Two of these, stacked, form the turntable between a toy excavator's cab floor and its deck. From the swivel's axis, x forward and y to the left: an M3 pivot screw passes at 0, 0 and an M3 clamping screw at −23, 0. Wall screws with heads 3.8 mm across and 1.7 mm high stand below the floor at 10, −5.25 and at 0, ±31.75; the first must be reachable with a driver when the discs are on. A 4.1 mm water tube dips below the floor along y = −18.5 and needs 4 mm either side of that line. The stack must carry the floor clear of deck screw heads 2.4 mm high and steady an arm that tips with about 0.13 N m. Make 40,000 a year.

The disc should be as wide as its neighbours allow, because a wide foot steadies the arm with less pull on the pivot screw. The left wall's screw head begins 29.85 mm from the axis, so I make the disc 58 mm across and clear it by 0.85 mm.

Laser-cut 2.5 mm plywood is enough. Two layers give 5 mm, which leaves 2.6 mm over the deck's screw heads; a single layer would leave 0.1 mm.

Both M3 holes are 3.2 mm. A 6 mm hole at 10, −5.25 takes the middle wall's screw head and lets a driver through. On the right the disc ends in a straight flat at y = −14.5, which is the edge of the tube's room. The foot is therefore only half as wide on that side, and the cab is less steady there.

The part in CadQuery (millimetres):

```python
"""Swivel disc."""

import cadquery as cq

T = 2.5  # modelling plywood
M3_HOLE = 3.2
POST_L = 18
DISC_D, STOP_R, DRIVER_HOLE = 58, 23, 6
CAB_W = 66
MIDDLE_SCREW_X = 10
BOOM_BAY = POST_L + 2 * T + 1
WALL_Y = ((T - CAB_W) / 2, 1.5 * T + BOOM_BAY - CAB_W / 2, (CAB_W - T) / 2)  # right, middle, left
ARM_Y = (WALL_Y[0] + WALL_Y[1]) / 2
TUBE_WELL_W = 8
WALL_SCREWS = list(zip((0, MIDDLE_SCREW_X, 0), WALL_Y))
STOP_SCREW = (-STOP_R, 0)


# a flat leaves room under the boom's tube
flat = (
    cq.Workplane("XY")
    .center(0, ARM_Y + TUBE_WELL_W / 2 - DISC_D / 4)
    .rect(DISC_D, DISC_D / 2)
    .extrude(T)
)

disc = (
    cq.Workplane("XY")
    .circle(DISC_D / 2)
    .pushPoints([(0, 0), STOP_SCREW])
    .circle(M3_HOLE / 2)
    .pushPoints([WALL_SCREWS[1]])
    .circle(DRIVER_HOLE / 2)  # the way to the middle wall's screw
    .extrude(T)
    .cut(flat)
)

result = disc
```
